The shell is the frame of a hot-pluggable optical transceiver, 100,000 a year; x runs back from its front, y from the centreline, z up from the nose's underside. It is 18.35 mm wide and enters a cage with a heat sink at z 1.5, a stop tab at x 68 and side flaps that load this half with 45 N at x 38.4, where 0.4 thick release arms with tips 2.6 high travel 2 mm. Inside it carries a board with its underside at z 6.75 and 1.5 wide edge notches at x 46.5, y ±6.5 (60 N forward), a lens with its clip, 7.8 wide, hanging to z 2.95, a 12.6 wide flange at x 13 to 14 (50 N forward), a 7 x 3 ferrule collar pressing rearward with 10 N at x 19.5, z 6, two 1.5 diameter springs, a 12.6 x 8.6 conductive gasket behind the flange, two 0.7 conductive cords in the seam, two 9 x 2.5 thermal strips under the board at x 54.5, y ±5.55, and a screwed-on cover.

So many seats and pockets in one frame, at this volume, point to die casting. Zinc fills thin walls well; nickel over copper keeps the surface conductive.

The floor is 0.9 thick, which leaves 0.55 under the lens's clip. Most pockets open upward with draft. The ferrule's seat has none, so the collar stands square under its 10 N. Straight, the ferrule's notch, the gasket grooves, the side windows and tracks and the outer sides would drag in the die, so they lean by 0.5 degrees. This takes 0.05 off the windows' 5.55 deep walls. The outer sides are 18.35 apart at the die's parting line, z 2.5, and 0.07 less at the seam. The spring pockets' front 4.2 lies under the shell's raised front, where upward draft can't free them. The die needs a slide from each side to form them, and they open by 0.5 degrees along the slide's travel. The rear end, the shoulder's slope, the stop face, the keyway and the grooves for the arms' wings are at most 1.65 deep and stay straight in the program: 0.5 degrees is 0.014 or less there, and the drawing asks it of the die.

Two 1.4 pegs fill the board's notches with 0.05 of play a side. At 60 N their shear is 60 / (2 x 1.54) = 19 MPa. The flange's slot carries the cable's pull.

At x 38.4 a shoulder stands to y 8.85 on each side. Its back slopes outward, so a lifted flap slides off. Above it, a slot open to the seam lets the release arm's tip pass.

Each spring has a pocket whose low end ledge holds it until the release part is in. Windows at the sides end that part's stroke. Four holes are drilled and tapped M1.6 for the cover.

The part in FreeCAD (millimetres):

```python
"""Shell."""

import math

import FreeCAD as App
import Part
from FreeCAD import Vector

LENGTH, WIDTH, HEIGHT = 72.2, 18.35, 8.5
HALF = WIDTH / 2
NOSE_LENGTH, NOSE_HEIGHT, NOSE_SLOPE = 18.8, 11.4, 0.6
SINK_Z = 1.5  # heat-sink face
LABEL_Z = SINK_Z + HEIGHT
MID_Z = SINK_Z + HEIGHT / 2
STOP_X = LENGTH - 4.2  # meets the cage's stop tab
STOP_HALF, STOP_DEPTH = 8.2, 1.4
SHOULDER_X = STOP_X - 29.6  # the cage's flaps bear here
SHOULDER_Y = 8.85  # its top lies 0.25 or more under the lifted flap, and slopes out to the side
REAR_X, HOOD_Z = 64.4, 3.9
KEYWAY_LENGTH, KEYWAY_WIDTH, KEYWAY_DEPTH = 22, 2.4, 0.8
DIMPLE_X, DIMPLE_D, DIMPLE_DEPTH = 60, 3, 0.2
EDGE_R = 0.3
WALL, ROOM_HALF, TRACK_GAP, DRAFT = 0.9, 5.4, 0.15, 2
SIDE_LEAN = math.tan(math.radians(0.5))  # the least draft: outer sides, tracks, windows, notch, gasket grooves, spring pockets
PARTING_Z, LAND = 2.5, 0.05  # the die parts just under the tracks' floor; half the height of the land there
PLAY, SNUG, FLOAT = 0.1, 0.05, 0.15
BOARD_T = 1.0
BOARD_Z = LABEL_Z - 2.25
SEAM_Z = BOARD_Z - BOARD_T
BOARD_HALF = 6.9
NECK_X = 60.5
NECK_HALF = 5.8
PEG_D, PEG_X, PEG_Y = 1.4, 46.5, 6.5
PEGS = [(PEG_X, s * PEG_Y) for s in (1, -1)]
THREAD = 1.6
PITCH = 0.35
HEAD_SUNK = 0.3
NOSE_SCREW = (11.2, 7.2, 3.0, 6)
REAR_SCREW = (62.4, 7.5, 2.4, 5.5)
SCREWS = [(*NOSE_SCREW, NOSE_HEIGHT), (*REAR_SCREW, LABEL_Z)]
TAP_PAST, DRILL_PAST = 0.6, 1.15  # beyond the screw's tip
SHEET = 0.4
STROKE = 2
ENTRY = 0.3  # the slider, which is the release part, is lowered in this far behind its place, so that its lugs miss the springs
ARM_Y = 8.95  # middle of the strip
ARM_LOW, ARM_HIGH, ARM_STEP_X = MID_Z - 3, MID_Z + 3, 21
BRIDGE_LENGTH = 6.3
DIP = 0.9
DIP_X = (31, 35.5)
RAMP_HALF = 1.3
ARM_END = 41
WING_X, WING = (36, 37.8), 0.5  # wings run in grooves of shell and cover, and hold the arm in
LUG_X = (14.5, 18)
LUG_Y = 7.7
LUG_LOW = 3.2
LUG_HIGH = 8.3
SEAT_X = 9.2
SEAT_LOW = 7.4
TRACK_Y = ARM_Y - SHEET / 2 - PLAY
DIP_Y, GROOVE_X = TRACK_Y - DIP + SNUG, WING_X[0] - STROKE - PLAY  # the track under the dip; the front end of the wings' grooves
NOSE_SEAM_Z = LUG_HIGH + FLOAT
SPRING_D = 1.5
SPRING_FITTED = 7.1
SPRING_X, SPRING_Y, SPRING_Z = SEAT_X - SHEET / 2 - SPRING_FITTED, 7.9, 7.55
SPRING_FLOOR, SEAT_END = SPRING_Z - SPRING_D / 2 - SNUG, SEAT_X + SHEET / 2 + ENTRY + PLAY
PORT_Z = 6
MOUTH = (12.6, 7.9)
CATCH_X = 2.6
PORT_X = 5.4
ROOT_X = 10
SOCKET, BEZEL_T, SKIN = (11, 8), 1, 0.8
FLANGE_X, FLANGE_T, FLANGE_WIDTH = 13, 1, 12.6
GASKET = (12.6, 8.6)
GASKET_T = 2
GASKET_SQUEEZE = 0.8
GASKET_X = FLANGE_X + FLANGE_T
MT = (6.4, 2.5)
MT_LENGTH = 8
MT_COLLAR = (7, 3)
MT_COLLAR_LENGTH = 2
KEEPER_T = 0.6
RIBBON_GAP = (3.9, 1.6)
FERRULE_X = CATCH_X + 8.3
MT_COLLAR_X = FERRULE_X + MT_LENGTH - MT_COLLAR_LENGTH
BULKHEAD_X = FERRULE_X + MT_LENGTH + KEEPER_T
STEP_X, ROOM_X = BULKHEAD_X + 1.2, BULKHEAD_X + 3.4
CHEEK_TOP, CHEEK_END, COVER_X = NOSE_HEIGHT - SHEET - 2 * FLOAT, BRIDGE_LENGTH - PLAY, BRIDGE_LENGTH
SEAM = [(REAR_X, SEAM_Z), (STEP_X, SEAM_Z), (STEP_X, NOSE_SEAM_Z), (CHEEK_END, NOSE_SEAM_Z), (CHEEK_END, CHEEK_TOP), (0, CHEEK_TOP)]
CORD_R = 1.5
CORD_GROOVE = (0.85, 0.55)
CORD_X, CORD_Y, CORD_JOG_X = STEP_X + 1.1, (2.6, 6.75, 8.15), 42
LENS_X = 52
LENS = (8, 7.8, 3.6)
LENS_GATE, GATE_ROOM = (4.5, 6.5), 0.75  # the gate's place along the lens's side, and the room for its stub
CHIP_X = LENS_X + 4
PAD_GAP = 1.15
STRIP = (9, 2.5)
STRIP_X = CHIP_X - 1.5

ORIGIN, X_AXIS, Y_AXIS, Z_AXIS = Vector(0, 0, 0), Vector(1, 0, 0), Vector(0, 1, 0), Vector(0, 0, 1)


def block(x0, x1, y0, y1, z0, z1):
    return Part.makeBox(x1 - x0, y1 - y0, z1 - z0, Vector(x0, y0, z0))


def prism(points, travel):
    """A closed outline, extruded."""
    return Part.Face(Part.makePolygon(points + points[:1])).extrude(travel)


def both_sides(shape):
    """The shape and its mirror image on the other side."""
    return Part.makeCompound([shape, shape.mirror(ORIGIN, Y_AXIS)])


def bar(length, size, r, z):
    """A centred section, width by height, along x."""
    width, height = size
    box = Part.makeBox(length, width, height, Vector(0, -width / 2, z - height / 2))
    return box.makeFillet(r, [e for e in box.Edges if e.BoundBox.XLength > length / 2])


def across(points, half):
    """A side view (x, z), carried across the width."""
    return prism([Vector(x, -half, z) for x, z in points], Vector(0, 2 * half, 0))


def along(points, x0, x1):
    """An end view (y, z), carried along the length."""
    return prism([Vector(x0, y, z) for y, z in points], Vector(x1 - x0, 0, 0))


def pocket(x0, x1, half, floor, draft=DRAFT):
    """A cored pocket, sized at its floor, that opens with draft upward."""
    r = EDGE_R + 0.1
    top, flare = floor + NOSE_HEIGHT, NOSE_HEIGHT * math.tan(math.radians(draft))
    left, right, side = x0 + r, x1 - r, half - r  # axes of the round corners
    body = across([(x0, floor), (x1, floor), (x1 + flare, top), (x0 - flare, top)], side)
    pieces = [along([(-half, floor), (half, floor), (half + flare, top), (-half - flare, top)], left, right)]
    for x, y, turn in [(right, side, 0), (left, side, 90), (left, -side, 180), (right, -side, 270)]:
        centre = Vector(x, y, floor)
        pieces.append(Part.makeCone(r, r + flare, NOSE_HEIGHT, centre, Z_AXIS, 90).rotated(centre, Z_AXIS, turn))
    body = body.multiFuse(pieces).removeSplitter()
    return body.makeFillet(EDGE_R, [e for e in body.Edges if e.BoundBox.ZMax < floor + 0.01])


def draft_at(z):
    """How far the outside leans in at this height, away from the parting line."""
    return (abs(z - PARTING_Z) - LAND) * SIDE_LEAN


def opening(x0, x1, y0, y1, z0, z1):
    """A block, sized at its floor, that opens upward with the least draft."""
    y0, y1 = min(y0, y1), max(y0, y1)
    lean = (z1 - z0) * SIDE_LEAN
    end_view = along([(y0, z0), (y1, z0), (y1 + lean, z1), (y0 - lean, z1)], -1, LENGTH + 1)
    return across([(x0, z0), (x1, z0), (x1 + lean, z1), (x0 - lean, z1)], 2 * WIDTH).common(end_view)


def cord_groove():
    """The grooves for the seam gaskets, on both sides, sized at their floor."""
    width, depth = CORD_GROOVE
    y0, y1, y2 = CORD_Y
    jog_end = CORD_JOG_X + y2 - y1
    inner, outer = CORD_R - width / 2, CORD_R + width / 2
    outlines = []
    for lean, z in ((depth * SIDE_LEAN, SEAM_Z), (0, SEAM_Z - depth)):  # at the seam, then at the floor
        h = width / 2 + lean
        t = h * math.tan(math.radians(22.5))  # the jog runs at 45 degrees
        # Corners (x, y, radius) of the two sides
        left = [(CORD_X - h, y1 + h, outer), (CORD_JOG_X - t, y1 + h, inner), (jog_end - t, y2 + h, outer)]
        right = [(jog_end + t, y2 - h, inner), (CORD_JOG_X + t, y1 - h, outer), (CORD_X + h, y1 - h, inner)]
        points = [(CORD_X - h, y0 - lean), *[(x, y) for x, y, _ in left], (NECK_X + lean, y2 + h),
                  (NECK_X + lean, y2 - h), *[(x, y) for x, y, _ in right], (CORD_X + h, y0 - lean)]
        outlines.append(Part.makePolygon([Vector(x, y, z) for x, y in points + points[:1]]))
    groove = Part.makeLoft([outlines[1], outlines[0]], True, True)
    for x, y, r in left + right:
        corner = Vector(x, y, SEAM_Z - depth / 2)
        edge = min(groove.Edges, key=lambda e: (e.CenterOfMass - corner).Length)
        groove = groove.makeFillet(r, [edge])
    return both_sides(groove)


def housing():
    """The outside of both castings, with the tracks for the slider's arms."""
    part = (
        bar(NOSE_LENGTH + NOSE_SLOPE, (WIDTH, NOSE_HEIGHT), EDGE_R, NOSE_HEIGHT / 2)
        .common(across([(0, 0), (NOSE_LENGTH - NOSE_SLOPE, 0), (NOSE_LENGTH, SINK_Z), (NOSE_LENGTH + NOSE_SLOPE, LABEL_Z),
                        (NOSE_LENGTH, NOSE_HEIGHT), (0, NOSE_HEIGHT)], WIDTH))
        .fuse(bar(LENGTH, (WIDTH, HEIGHT), EDGE_R, MID_Z))
        .removeSplitter()
    )
    low, high, tip, slot = ARM_LOW - FLOAT, ARM_HIGH + FLOAT, ARM_END + ENTRY + SNUG, RAMP_HALF + 2 * PLAY
    for s in (1, -1):
        for x0, x1, y, z0, z1 in [(0, COVER_X, TRACK_Y, low, NOSE_HEIGHT),
                                  (0, SHOULDER_X, TRACK_Y, low, NOSE_SEAM_Z),
                                  (ARM_STEP_X - STROKE - PLAY, SHOULDER_X, TRACK_Y, low, high),
                                  (DIP_X[0] - STROKE, SHOULDER_X, DIP_Y, low, high),
                                  (SHOULDER_X, tip, DIP_Y, MID_Z - slot, MID_Z + slot)]:
            part = part.cut(opening(x0, x1, s * y, s * WIDTH, z0, z1)).removeSplitter()
    # Grooves for the arms' wings, flared at the mouth
    lip, deep = DIP_Y + SHEET + 2 * SNUG, ARM_HIGH - MID_Z + WING + PLAY
    half = [(DIP_Y, deep), (lip, deep), (lip + PLAY, high - MID_Z)]
    grooves = both_sides(along([(y, MID_Z - z) for y, z in half] + [(y, MID_Z + z) for y, z in half[::-1]],
                               GROOVE_X, SHOULDER_X))
    # A lifted flap slides off over the shoulder's slope
    slopes = both_sides(prism([Vector(SHOULDER_X, SHOULDER_Y, low), Vector(tip, HALF, low), Vector(SHOULDER_X, HALF, low)],
                              Vector(0, 0, high - low)))
    return part.cut(grooves).cut(slopes).removeSplitter()


mouth_floor, floor = PORT_Z - MOUTH[1] / 2 - SKIN, SINK_Z + WALL
front, rear = STRIP_X - STRIP[0] / 2 - PLAY, STRIP_X + STRIP[0] / 2 + PLAY
low, high = PORT_Z - MT_COLLAR[1] / 2 - PLAY, PORT_Z + MT_COLLAR[1] / 2 + PLAY
lean = (high - floor) * math.tan(math.radians(DRAFT))

# The outer sides lean in, downward and upward from the parting line
side = [(HALF - draft_at(z), z) for z in (0, PARTING_Z, NOSE_HEIGHT)]
sides = along(side + [(-y, z) for y, z in side[::-1]], -1, LENGTH + 1)

part = (
    housing()
    .common(across([(draft_at(0), 0), (LENGTH, 0), (LENGTH, HOOD_Z - 0.5), (LENGTH - 0.8, HOOD_Z), (REAR_X, HOOD_Z),
                    *[(x - draft_at(z), z) for x, z in SEAM[:-1]],
                    (draft_at(CHEEK_TOP), CHEEK_TOP), (draft_at(PARTING_Z), PARTING_Z)], WIDTH))
    .common(sides)
    .removeSplitter()
)
part = part.makeChamfer(EDGE_R, [e for e in part.Edges
                                 if e.BoundBox.ZMin > CHEEK_TOP - 0.01 and e.BoundBox.XLength > 1])

# Stop face, keyway and dimple on the heat-sink face
part = (
    part
    .cut(block(STOP_X, LENGTH, -STOP_HALF, STOP_HALF, 0, SINK_Z + STOP_DEPTH))
    .cut(block(LENGTH - KEYWAY_LENGTH, LENGTH, HALF - KEYWAY_WIDTH, WIDTH, 0, SINK_Z + KEYWAY_DEPTH))
    .cut(Part.makeCylinder(DIMPLE_D / 2, 2 * DIMPLE_DEPTH, Vector(DIMPLE_X, 0, SINK_Z - DIMPLE_DEPTH)))
)

# Room for the latch arms and the plug's sleeve, with less draft to leave a wall beside the springs
part = part.cut(pocket(-1, ROOT_X - 1.2, MOUTH[0] / 2 + SNUG, mouth_floor, DRAFT - 0.5))

# The inside from front to rear
for x0, x1, half, z in [(-1, BEZEL_T + 0.15, MOUTH[0] / 2 + SKIN + SNUG, mouth_floor),  # bezel
                        (PORT_X, GASKET_X - 0.2, SOCKET[0] / 2 + SNUG, PORT_Z - SOCKET[1] / 2),  # receptacle
                        (FLANGE_X, GASKET_X + FLOAT, FLANGE_WIDTH / 2 + 0.4, PORT_Z - SOCKET[1] / 2 - EDGE_R),  # its flange
                        (FLANGE_X + 0.2, GASKET_X + GASKET_T - PLAY, GASKET[0] / 2 - PLAY, PORT_Z - GASKET[1] / 2 + GASKET_SQUEEZE),  # gasket
                        (MT_COLLAR_X - PLAY + lean, BULKHEAD_X - lean, ROOM_HALF, floor),  # the ferrule's collar
                        (BULKHEAD_X - 1, ROOM_X + 1, RIBBON_GAP[0] / 2, PORT_Z - RIBBON_GAP[1] / 2),  # ribbon
                        (ROOM_X, front, ROOM_HALF, floor),  # its bow
                        (front - 1, rear + 1, LENS[1] / 2 + 0.25, floor),  # lens, between the pedestals
                        (LENS_X + LENS_GATE[0] - GATE_ROOM, rear + 1, LENS[1] / 2 + GATE_ROOM, floor),  # its gate
                        (front - EDGE_R, rear + EDGE_R, BOARD_HALF + 0.2, SEAM_Z - PAD_GAP),  # thermal strips
                        (rear, REAR_X - WALL - 0.15, NECK_HALF - 0.15, floor),  # the coupling capacitors, between the rear screws
                        (NECK_X, REAR_X + 1, NECK_HALF - 0.15, SEAM_Z - TRACK_GAP)]:  # over the board's tracks
    part = part.cut(pocket(x0, x1, half, z)).removeSplitter()

# The port ferrule's notch, and its seat without draft, on which it stands square
part = (
    part
    .cut(opening(GASKET_X + 1, BULKHEAD_X - 1, -MT[0] / 2 - PLAY, MT[0] / 2 + PLAY, PORT_Z - MT[1] / 2 - PLAY, NOSE_HEIGHT))
    .cut(across([(MT_COLLAR_X - PLAY, low), (BULKHEAD_X, low), (BULKHEAD_X, high), (BULKHEAD_X + EDGE_R, NOSE_SEAM_Z),
                 (MT_COLLAR_X - PLAY, NOSE_SEAM_Z)], MT_COLLAR[0] / 2 + 0.2))
    .cut(cord_groove())
)

# Pegs locate board and cover
peg_height = BOARD_T - PLAY
for x, y in PEGS:
    part = part.fuse(Part.makeCone(PEG_D / 2, PEG_D / 2 - peg_height * math.tan(math.radians(DRAFT)), peg_height,
                                   Vector(x, y, SEAM_Z)))

for s in (1, -1):
    # Spring pocket, whose end holds the spring until the lug takes over; the lug's room; the window that ends the stroke
    for end, z in ((SPRING_X + SPRING_FITTED + PLAY, SPRING_FLOOR), (SEAT_END, SEAT_LOW - FLOAT)):
        # Turned on its side, so that its draft runs along the travel of the die's slide
        part = part.cut(opening(SPRING_X, end, -s * NOSE_SEAM_Z, -s * z, SPRING_Y - SPRING_D / 2, HALF)
                        .rotated(ORIGIN, X_AXIS, -90 * s))
    part = part.cut(opening(LUG_X[0] - STROKE, LUG_X[1] + ENTRY + PLAY, s * (LUG_Y - PLAY), s * HALF, LUG_LOW - 2 * FLOAT, NOSE_SEAM_Z))
    for x, y, _, length, face in SCREWS:
        bottom = face - HEAD_SUNK - length - DRILL_PAST
        thread = Part.makeCylinder(THREAD / 2, HEIGHT, Vector(x, s * y, bottom + DRILL_PAST - TAP_PAST))
        drill = Part.makeCylinder((THREAD - PITCH) / 2, HEIGHT, Vector(x, s * y, bottom))
        part = part.cut(thread).cut(drill)

result = part.removeSplitter()
Part.show(result)
```
